We need a ring that locks a removable tail boom to an aircraft's pod, so that a dealer can free it with one small key.

Take x = 0 as the ring's front face, 0.5 mm behind the pod. A nylon sleeve, 15 mm outside, sticks out as far as x = 10 and is glued inside your ring. It has a lug on top, 2.9 mm wide, that reaches x = 3 and 10 mm from the axis and sets the ring's angle. At x = 4, on the left and right, 3.2 mm holes lead through the sleeve to the carbon boom, 12 mm outside with a 1 mm wall and 1.6 mm holes. M2.5 dog-point screws, 6 mm long with a 1.5 mm dog, go in there. Motor wires pass over the top, 10.6 mm from the axis.

The balloon pulls the boom aft with 30 N, and with up to 230 N before its line parts. 300 a year.

The screws will be undone and tightened for years, so their threads belong in metal. I turn the ring from thick 6061 tube, mill one notch, and drill and tap it.

Outside it measures 21 mm, the most that clears the wires. With a 15.2 mm bore that leaves 2.9 mm of wall, over six turns of M2.5 thread. The screws face each other at x = 4. Flush with the outside, each puts its shoulder on the boom and its dog through the boom's wall, so it clamps and keys at once.

Two dogs bear on 2 x 1.5 x 1 = 3 mm² of carbon: 10 MPa at 30 N and 77 at 230 N.

The 3 x 3 mm notch drops over the sleeve's lug, which sets both depth and angle, so the holes meet without a jig. The ring is 12 mm long, and from 7 mm on it tapers to 17.2 mm, which saves a little weight.

The model, in FreeCAD:

```python
"""Boom collar. Its z is the brief's x, from the front face aft, and the aircraft's top lies towards -x."""

import FreeCAD as App
import Part
from FreeCAD import Vector

EDGE = 0.3  # chamfer of turned edges
COLLAR_D = 21
COLLAR_LENGTH = 12
KEY_SCREW_D = 2.5
COLLAR_BORE = 15.2
COLLAR_TAPER = (7, 17.2)
KEY_SCREW_AT = 4
COLLAR_NOTCH = 3

outline = [(COLLAR_BORE / 2, EDGE), (COLLAR_BORE / 2 + EDGE, 0), (COLLAR_D / 2 - EDGE, 0), (COLLAR_D / 2, EDGE), (COLLAR_D / 2, COLLAR_TAPER[0]),
           (COLLAR_TAPER[1] / 2, COLLAR_LENGTH), (COLLAR_BORE / 2, COLLAR_LENGTH)]
section = Part.Face(Part.makePolygon([Vector(x, 0, z) for x, z in outline + outline[:1]]))
collar = section.revolve(Vector(0, 0, 0), Vector(0, 0, 1), 360)

screws = Part.makeCylinder(KEY_SCREW_D / 2, 2 * COLLAR_D, Vector(0, -COLLAR_D, KEY_SCREW_AT), Vector(0, 1, 0))  # 2 x M2.5
notch = Part.makeBox(COLLAR_D, COLLAR_NOTCH, COLLAR_NOTCH, Vector(-COLLAR_D, -COLLAR_NOTCH / 2, 0))
collar = collar.cut(screws).cut(notch).removeSplitter()

result = collar
Part.show(result)
```
